- Closes the upper rear of a robot's base, over backup cells and plugs that a dealer reaches every few years.
- Datum: table top and the base's centre plane.
- The base's rear face is flat, 120 mm wide and 197 mm high. Its opening is 92 mm wide, 84 mm above z 172, and runs up to z 181, where a plate 0.1 mm behind the face closes it.
- Below sits a cable plate whose top edge is at z 64.
- M3 threads, 8 mm deep: y ±50, at z 72 and z 166.
- 200 V leads lie behind it, so it must be reliably earthed through the base.
- No load but knocks; dry indoor air.
- 500 a year.

This is a flat lid that must conduct and shrug off knocks. Steel DC01, 2 mm thick, cut by laser, needs no tool and no bend.

It is 108 mm wide, so it overlaps the opening by 8 mm a side and stays 6 mm inside the base's edges. It runs from z 64.5, a 0.5 mm gap above the cable plate, to z 195, well past the top of the opening. Corners have a 3 mm radius.

Four 3.4 mm holes take the M3 screws. Powder coat would insulate the lid, so a spot under each screw's toothed washer stays bare and earths it.

The part in FreeCAD (millimetres):

```python
"""Rear cover, drawn flat: x is the brief's y, from the base's centre plane; y is its z, up from the table top; z = 0 lies on the base's rear face, and z points out of the base."""

import FreeCAD as App
import Part
from FreeCAD import Vector

CLEARANCE = {3: 3.4, 4: 4.5, 5: 5.5, 6: 6.6, 8: 9}  # ISO 273 medium

BASE_H = 197
PANEL_W, PANEL_T, PANEL_EDGE, PANEL_R, PANEL_SCREW_Y = 108, 2, 2, 3, 50
GLAND_PLATE_TOP = 64
PANEL_GAP = 0.5
REAR_SCREWS = [(side * PANEL_SCREW_Y, z) for z in (72, 166) for side in (1, -1)]

low, high = GLAND_PLATE_TOP + PANEL_GAP, BASE_H - PANEL_EDGE
sheet = Part.makeBox(PANEL_W, high - low, PANEL_T, Vector(-PANEL_W / 2, low, 0))
corners = [e for e in sheet.Edges if abs(e.CenterOfMass.z - PANEL_T / 2) < 1e-6]
sheet = sheet.makeFillet(PANEL_R, corners)

holes = [Part.makeCylinder(CLEARANCE[3] / 2, PANEL_T, Vector(x, y, 0)) for x, y in REAR_SCREWS]
result = sheet.cut(holes)
Part.show(result)
```
